The right outer wing of a 2.35 m drone carries 50 N of lift at 3 g; its lines are set, with a chord of 334 mm at 411.5 mm from the centreline and 176 mm at 1,100 mm, 39 and 20 mm thick, and 300 a year are needed at the least mass. With x aft from the nose and y from the centreline, it holds two spanwise sleeves, 17.2 and 13.2 mm across, at x 490 and 600 out to y 520, and a 12 mm spar tube from x 512, y 414.5 to x 780, y 1,032. An elevon is hinged at the upper skin from x 668, y 532 to x 875, y 1,097, a flat servo with a pushrod works it from below, and a separate 3.5 mm panel closes the underside from y 424 to 1,044. Heights count from the ground under the drone's feet; the sleeves' axes lie at 138 mm. A 4 mm plywood rib at y 511 to 515 joins spar and sleeves, and a printed rib at the root carries the spar's inner end on a ledge. Two plywood tabs, 20 x 70 x 4 mm, are glued in: one reaches out of the root to the wing's locking screw at x 525, y 391, the other out of the tip to the winglet's screw at x 818, y 1,110. The servo's lead enters the root at x 618.

Shape and lightness matter most here, since the tubes carry the bending. The wing is moulded foam. A solid one would weigh far more than its skin needs, so I keep an upper skin of 3.6 mm over open cells.

Ribs of 4 mm at y 660, 790 and 920 hold the skin's shape, and a web of the same thickness follows the spar. The mould fills through a 12 mm boss on the middle rib, near the centre of the span.

Cells, servo pocket, lead channel and round-bottomed grooves for the sleeves and spar are all sunk from below. The mould therefore opens straight, and the spar is laid into its glue from below. A 5 mm land round the cells carries the panel in a rebate, flush with the lower skin.

Along the hinge the upper skin is sunk by 0.8 mm for a tape, which then lies below the surface.

CAD program (CadQuery, mm):

```python
"""Right wing."""

import math
import cadquery as cq

SEAM_Z = 138
SKIN = 3.6
RIB_T = 4
WING_ROOT = (411.5, 380, 134, 714, 136, 26, 12)
WING_TIP = (1100, 765, 91, 941, 92, 13, 6)
WING_CREST, WING_EDGE = 0.27, 1.6
WING_BELLY = (0.35, 0.55)
PANEL_Y, PANEL_EDGES, PANEL_T, PANEL_LAND = (424, 1044), (9, 7), 3.5, 5  # the lower panel: its span, its distance from leading edge and hinge
WING_RIBS_Y, GATE_X, GATE_BOSS, GATE_SINK = (660, 790, 920), 690, 12, 2  # the wing is filled through a boss on its middle rib
VENT_D = 6
STRAKE_Y, STRAKE_X, STRAKE_W, STRAKE_H = 824, (651, 707), 4, 4
HINGE_ENDS = ((668, 532), (875, 1097))
ELEVON_GAP = 3
HINGE_GAP = 1.6
TAPE_W = 19
TAPE_SINK = 0.8
HORN_ALONG = 49
SERVO_AT = (-62, -23)
SERVO = (30, 10, 30)
SERVO_SHAFT_X = 8
SERVO_MID = -4 - SERVO[2] / 2
SERVO_FRAME_X = (-21, 15)
SERVO_FRAME_W = 44
SERVO_FRAME_T = 1.6
WINGLET_SCREW = (818, 1110)
SLEEVE_END = 520
MAIN_SPAR, REAR_SPAR = (490, 16, 14), (600, 12, 10)
SPARS = (MAIN_SPAR, REAR_SPAR)
SLEEVE_WALL = 0.6
GLUE = 0.1
WING_SPAR_D = 12
WING_SPAR_ENDS = ((512, 414.5, 4), (780, 1032, 0.6))
SPAR_RIB_Y = (511, 515)
TAB = (20, 70, 4)
TAB_EYE = 10
LEAD_X, SERVO_SOCKET_AT = 618, (542, 123.5)  # the servo lead crosses the wing joint here, and ends in a socket at this y and z
BOOM_Y = 389
WING_SCREW = (525, BOOM_Y + 2, 164)
WING_TAB_Z = 148
FLANGE_Y = 422
SOCKET_3P = (11, 6, 15)
STATIONS = [(1 - math.cos(0.8 * math.pi * k / 13)) / (1 - math.cos(0.8 * math.pi)) for k in range(14)]


def block(xs, ys, zs, at=cq.Location()):
    """A box between the given limits, in the frame at."""
    middle = cq.Location((sum(xs) / 2, sum(ys) / 2, sum(zs) / 2))
    return cq.Workplane(cq.Plane(at * middle)).box(*(b - a for a, b in (xs, ys, zs)))


def about(middle, size):
    return middle - size / 2, middle + size / 2


def rod(d, a, b):
    """A cylinder from point a to point b."""
    return cq.Workplane(obj=cq.Solid.makeCylinder(d / 2, (b - a).Length, a, b - a))


def prism(points, height):
    """The polygon through the points, extruded straight up, or down if height is negative."""
    outline = cq.Wire.makePolygon([cq.Vector(p) for p in points], close=True)
    return cq.Workplane(obj=cq.Solid.extrudeLinear(outline, [], cq.Vector(0, 0, height)))


def point(place, x=0, y=0, z=0):
    return cq.Vector(*(place * cq.Location((x, y, z))).toTuple()[0])


def way(place, x=0, y=0, z=0):
    return point(place, x, y, z) - point(place)


def swell(t, crest, fullness=0.5):
    """An airfoil's side at t of its chord: 1 at the crest."""
    return (t / crest) ** fullness * (max(1 - t, 0) / (1 - crest)) ** (fullness * (1 - crest) / crest)


def airfoil(upper, lower):
    """An outline from two rows of points that run aft from the leading edge."""
    points = [*upper[::-1], *lower[1:]]
    curve = cq.Edge.makeSpline(points, parameters=list(range(len(points))))
    return cq.Wire.assembleEdges([curve, cq.Edge.makeLine(points[-1], points[0])])


def closed(points, z):
    """An outline between a curve through the points and the level z."""
    a, b = points[0], points[-1]
    corners = [b, cq.Vector(b.x, b.y, z), cq.Vector(a.x, a.y, z), a]
    curve = cq.Edge.makeSpline(points, parameters=list(range(len(points))))
    return cq.Wire.assembleEdges([curve, *(cq.Edge.makeLine(p, q) for p, q in zip(corners, corners[1:]))])


def wing_rib(y):
    share = (y - WING_ROOT[0]) / (WING_TIP[0] - WING_ROOT[0])
    return [a + (b - a) * share for a, b in zip(WING_ROOT, WING_TIP)]


def wing_skin_at(x, y):
    """The points of the upper and the lower skin above a place in plan."""
    _, lead, lead_z, trail, trail_z, high, deep = wing_rib(y)
    t = max((x - lead) / (trail - lead), 0)
    z = lead_z + (trail_z - lead_z) * t
    return (
        cq.Vector(x, y, z + high * swell(t, WING_CREST) + WING_EDGE * t),
        cq.Vector(x, y, z - deep * swell(t, *WING_BELLY) - WING_EDGE * t),
    )


def wing_section(y):
    _, lead, _, trail, *_ = wing_rib(y)
    upper, lower = zip(*(wing_skin_at(lead + (trail - lead) * t, y) for t in STATIONS))
    return airfoil(upper, lower)


def wing_skin():
    return cq.Workplane(obj=cq.Solid.makeLoft([wing_section(WING_ROOT[0]), wing_section(WING_TIP[0])], True))


def hinge_frame():
    """On the right elevon's hinge line, at the horn: x aft along the skin, y along the hinge."""
    inner, outer = (wing_skin_at(*end)[0] for end in HINGE_ENDS)
    along, middle = (outer - inner).normalized(), (inner + outer) * 0.5
    aft = wing_skin_at(middle.x + 9, middle.y)[0] - wing_skin_at(middle.x - 9, middle.y)[0]
    up = aft.cross(along).normalized()
    origin = inner + along * HORN_ALONG - up * TAPE_SINK
    return cq.Location(cq.Plane(origin, along.cross(up), up)), (outer - inner).Length


def lying(a, b):
    """A frame at a whose x runs to b and whose y is level."""
    x = (b - a).normalized()
    return cq.Location(cq.Plane(a, x, x.cross(cq.Vector(0, 0, 1).cross(x))))


HINGE, HINGE_L = hinge_frame()
TAPE_Y = (6 - HORN_ALONG, HINGE_L - HORN_ALONG - 6)
SERVO_PLACE = cq.Location(
    cq.Plane(point(HINGE, SERVO_AT[0], 0, SERVO_AT[1]), way(HINGE, y=1).cross(cq.Vector(0, 0, 1)), way(HINGE, y=1))
)
SERVO_FRAME = (
    SERVO_PLACE
    * cq.Location((0, -SERVO[1] / 2 - SERVO_FRAME_T, SERVO_MID))
    * cq.Location((0, 0, 0), (1, 0, 0), -90)
)  # its z points down, away from the foam
WING_SPAR_A, WING_SPAR_B = (
    wing_skin_at(x, y)[1] + cq.Vector(0, 0, PANEL_T + lift + WING_SPAR_D / 2) for x, y, lift in WING_SPAR_ENDS
)
WING_GATE = wing_skin_at(GATE_X, WING_RIBS_Y[1])[0] - cq.Vector(0, 0, 10)
DROOP = math.degrees(math.atan2(WING_ROOT[2] - WING_TIP[2], WING_TIP[0] - WING_ROOT[0]))
TIP_TAB = (
    cq.Location((*WINGLET_SCREW, WING_TIP[2] - 2))
    * cq.Location((0, 0, 0), (1, 0, 0), -DROOP)
    * cq.Location((0, 0, 0), (0, 0, 1), 180)
)
WING_LEAD = [(LEAD_X, WING_ROOT[0] - 2), (LEAD_X, SERVO_SOCKET_AT[0] - SOCKET_3P[2])]


def groove(d, a, b, past=1):
    """A round-bottomed groove for a tube from a to b, open to the underside."""
    along, width = (b - a).Length, d + 2 * GLUE
    section = lying(a, b) * cq.Location((-past, 0, 0)) * cq.Location((0, 0, 0), (0, 1, 0), 90)
    return cq.Workplane(cq.Plane(section)).center(17, 0).slot2D(34 + width, width).extrude(along + 2 * past)


def frame_face(xs, ys):
    """The corners of a rectangle in the plane that the servo's frame is bonded on."""
    return [point(SERVO_FRAME, x, y) for x, y in ((xs[0], ys[0]), (xs[1], ys[0]), (xs[1], ys[1]), (xs[0], ys[1]))]


def servo_pockets(ahead=0):
    """Run straight up from below to the floor that the servo's frame lies on: one for its case, one for its arm, one for its plug."""
    front = SERVO_SHAFT_X - SERVO[0] - 1 - ahead
    y, z = SERVO_SOCKET_AT
    return (
        prism(frame_face((front, SERVO_FRAME_X[1] + 1), about(0, SERVO_FRAME_W + 3)), -30),
        prism(frame_face((front, 22), (SERVO_MID - 9, SERVO_MID + 6)), -30),
        block(about(LEAD_X, SOCKET_3P[0] + 3), (y - SOCKET_3P[2] - 3, y + 26), (z - 30, z + SOCKET_3P[1] / 2)),
    )


def hinge_x(y):
    a, b = point(HINGE), point(HINGE, y=HINGE_L)
    return a.x + (b.x - a.x) * (y - a.y) / (b.y - a.y)


def aft_of_hinge(gap, ys):
    """The plan of all that lies behind the hinge line."""
    return [(hinge_x(ys[0]) + gap, ys[0], 50), (1100, ys[0], 50), (1100, ys[1], 50), (hinge_x(ys[1]) + gap, ys[1], 50)]


def panel_plan(inset=0):
    ys = (PANEL_Y[0] + inset, PANEL_Y[1] - inset)
    front = [(wing_rib(y)[1] + PANEL_EDGES[0] + inset, y, 70) for y in ys]
    back = [(hinge_x(y) - PANEL_EDGES[1] - inset, y, 70) for y in ys]
    return [*back, *front[::-1]]


def under_wing_skin(which, lift):
    """All that lies under the wing's upper (0) or lower (1) skin, once that is lifted."""
    sections = []
    for y, lead, _, trail, *_ in (WING_ROOT, WING_TIP):
        row = [wing_skin_at(lead + (trail - lead) * t, y)[which] + cq.Vector(0, 0, lift) for t in STATIONS[1:]]
        sections.append(closed(row, 60))
    return cq.Workplane(obj=cq.Solid.makeLoft(sections, True))


def wing_hollows():
    """All that is sunk into the wing from below: cells between ribs, the panel's rebate, and the beds of tubes, tabs, servo and lead"""
    root, spar_end = WING_ROOT[0], SLEEVE_END + 2 * GLUE
    tab_end = WING_SCREW[1] - TAB_EYE + TAB[1]
    rebate = prism(panel_plan(-GLUE), 100).intersect(under_wing_skin(1, PANEL_T + GLUE / 2))
    web = block((-30, 800), about(0, RIB_T), (-70, 70), at=lying(WING_SPAR_A, WING_SPAR_B)).cut(
        block((0, 1000), (SPAR_RIB_Y[0] - GLUE, spar_end), (0, 300))
    )

    room = prism(panel_plan(PANEL_LAND), 100).intersect(under_wing_skin(0, -SKIN))
    for ys in (*(about(y, RIB_T) for y in WING_RIBS_Y), (SPAR_RIB_Y[1] + GLUE, spar_end + RIB_T + 1)):
        room = room.cut(block((0, 1000), ys, (0, 200)))
    servo_bed = prism(frame_face((SERVO_FRAME_X[0] - 10, SERVO_FRAME_X[1]), about(0, SERVO_FRAME_W)), 60)
    room = (
        room.cut(web)
        .cut(block(about(LEAD_X, 2 * RIB_T), (spar_end, SERVO_SOCKET_AT[0]), (0, 200)))
        .cut(block(about(WING_SCREW[0], TAB[0] / 2), (root, tab_end), (0, 200)))
        .cut(servo_bed.translate((0, 0, -1)))
        .cut(rod(GATE_BOSS, WING_GATE, WING_GATE + cq.Vector(0, 0, 20)))
        .union(rod(VENT_D + 1, WING_GATE, WING_GATE - cq.Vector(0, 0, 30)))
        .union(rebate)
    )
    for x, d, _ in SPARS:
        room = room.union(
            groove(d + 2 * SLEEVE_WALL, cq.Vector(x, root - 50, SEAM_Z), cq.Vector(x, spar_end, SEAM_Z), past=0)
        )
    room = (
        room.union(groove(WING_SPAR_D, WING_SPAR_A, WING_SPAR_B))
        .union(block((MAIN_SPAR[0], WING_SCREW[0] + 3), (root - 50, FLANGE_Y), (100, SEAM_Z - 1)))
        .union(groove(4, *(cq.Vector(x, y, wing_lead_z(y)) for x, y in WING_LEAD)))
    )
    for pocket in servo_pockets(ahead=9):
        room = room.union(pocket)
    return (
        room.union(block(about(WING_SCREW[0], TAB[0] + 2 * GLUE), (root - 50, tab_end + 1), (100, WING_TAB_Z + TAB[2])))
        .union(block(about(LEAD_X, 10), (root - 50, root + 8), (100, SEAM_Z + 1.5)))
        .union(block(about(0, TAB[0] + 2 * GLUE), (-TAB_EYE, TAB[1] - TAB_EYE + 1), (-20, TAB[2]), at=TIP_TAB))
    )


def tape_recess():
    return block(about(0, TAPE_W + 1), (TAPE_Y[0] - 1, TAPE_Y[1] + 1), (0, 6), at=HINGE)


def wing_outside():
    front, back = (wing_skin_at(x, STRAKE_Y)[0] for x in STRAKE_X)
    length = (back - front).Length
    strake = (
        cq.Workplane(cq.Plane(lying(front, back) * cq.Location((0, 0, -2))))
        .center(length / 2, 0)
        .slot2D(length, STRAKE_W + 1)
        .extrude(STRAKE_H + 2, taper=8)
    )
    elevon = prism(aft_of_hinge(-HINGE_GAP / 2, (HINGE_ENDS[0][1] - ELEVON_GAP, WING_TIP[0] + 5)), 150)
    return wing_skin().union(strake).cut(elevon).cut(tape_recess())


def make_right_wing():
    gate = rod(VENT_D, WING_GATE, WING_GATE + cq.Vector(0, 0, GATE_SINK))
    return wing_outside().cut(wing_hollows()).cut(gate)


def wing_lead_z(y):
    return SEAM_Z - 2 - (y - WING_ROOT[0]) * math.tan(math.radians(6))


result = make_right_wing()
```
